On a stand-up multirotor, two spokes of each rotor guard lie beside the pilot's feet. They run over the rotor from a central hub to the outer hoop and may be trodden on by mistake. Datum: the rotor axis, z = 0 at the middle of the hoop's tube.

- Hub: flat weld face at radius 42 mm, 22 mm high, centred at z = 25.3.
- Hoop: 20 mm tube crossing square at radius 897 mm, in the middle of a bend of 80 mm radius. The spoke must not stand above the hoop where they meet.
- Rotor: blades turn at z = -50, tips at radius 736.5 mm; keep 50 mm clear over the tips at rest.
- A net lies on top, so the upper line must be smooth.
- Load: 400 N downward at mid-span.
- Welded at both ends, painted, used outdoors.
- Quantity: 320 a year.

A boot at mid-span decides the section. The free span is about 845 mm, and with both ends welded 400 N gives 42 N m. A light 16 × 1 mm tube would see 254 MPa; 6061 has about 115 MPa as welded. With 18 × 2 mm it is 116 MPa, right at the limit. The slight arch should relieve it, but a loaded sample has to prove that.

The tube runs level from the hub to a radius of about 656 mm, then curves on a 1,200 mm radius into a 9° slope down to the hoop, so the net finds no kink. That keeps the level part 23 mm above the hoop's top and about 60 mm over the blade tips, while the outer end finishes flush with the hoop.

The end is notched at 20.5 mm to sit on the hoop. A 2.5 mm vent near the hub, on the underside, lets hot air out during welding. It is at the tube's high end, and if it stayed open, water that gets in outdoors would lie at the hoop, 23 mm lower, with no way out. So the vent is filled with epoxy once the welds are cold, before painting.

CAD program (CadQuery, mm):

```python
"""Deck spoke. The two upper spokes of a cage that lie beside the pilot's feet."""

import math
import cadquery as cq

CAGE_FLAT = 835
HOOP_D = 20
HOOP_BEND = 80
HALF_FACE = math.radians(22.5)
CORNER_R = (CAGE_FLAT - HOOP_BEND) / math.cos(HALF_FACE) + HOOP_BEND
WELD_VENT = 2.5  # filled with epoxy once the welds are cold, before painting
SPOKE_HORN = 6
DECK_SPOKE_D, DECK_SPOKE_WALL = 18, 2
SPOKE_ROOT, SPOKE_NOTCH, NOTCH_D = 42, CORNER_R - 0.3, HOOP_D + 0.5  # the notches sit on the hoop's bends
CROWN_KNEE, CROWN_SLOPE, CROWN_BEND = 750, math.radians(9), 1200
CROWN_H = (SPOKE_NOTCH - CROWN_KNEE) * math.tan(CROWN_SLOPE)

# The corners of an upper spoke, and its notch and vent; z = 0 is the hoop's middle.
seat = (HOOP_D - DECK_SPOKE_D) / 2
top = seat + CROWN_H
end = (SPOKE_NOTCH - SPOKE_HORN * math.cos(CROWN_SLOPE), seat + SPOKE_HORN * math.sin(CROWN_SLOPE))
bend = CROWN_BEND * math.tan(CROWN_SLOPE / 2)  # from the knee to either end of its bend

path = (
    cq.Workplane("XZ")
    .moveTo(SPOKE_ROOT, top)
    .lineTo(CROWN_KNEE - bend, top)
    .tangentArcPoint(
        (CROWN_KNEE + bend * math.cos(CROWN_SLOPE), top - bend * math.sin(CROWN_SLOPE)),
        relative=False,
    )
    .lineTo(*end)
)

tube = (
    cq.Workplane("YZ", origin=(SPOKE_ROOT, 0, top))
    .circle(DECK_SPOKE_D / 2)
    .circle(DECK_SPOKE_D / 2 - DECK_SPOKE_WALL)
    .sweep(path)
)

notch = (
    cq.Workplane("XZ", origin=(SPOKE_NOTCH, 0, 0))
    .circle(NOTCH_D / 2)
    .extrude(HOOP_D / 2, both=True)
)

vent = (
    cq.Workplane("XY", origin=(SPOKE_ROOT + 20, 0, top - DECK_SPOKE_D / 2))
    .circle(WELD_VENT / 2)
    .extrude(4)
)

result = tube.cut(notch).cut(vent)
```
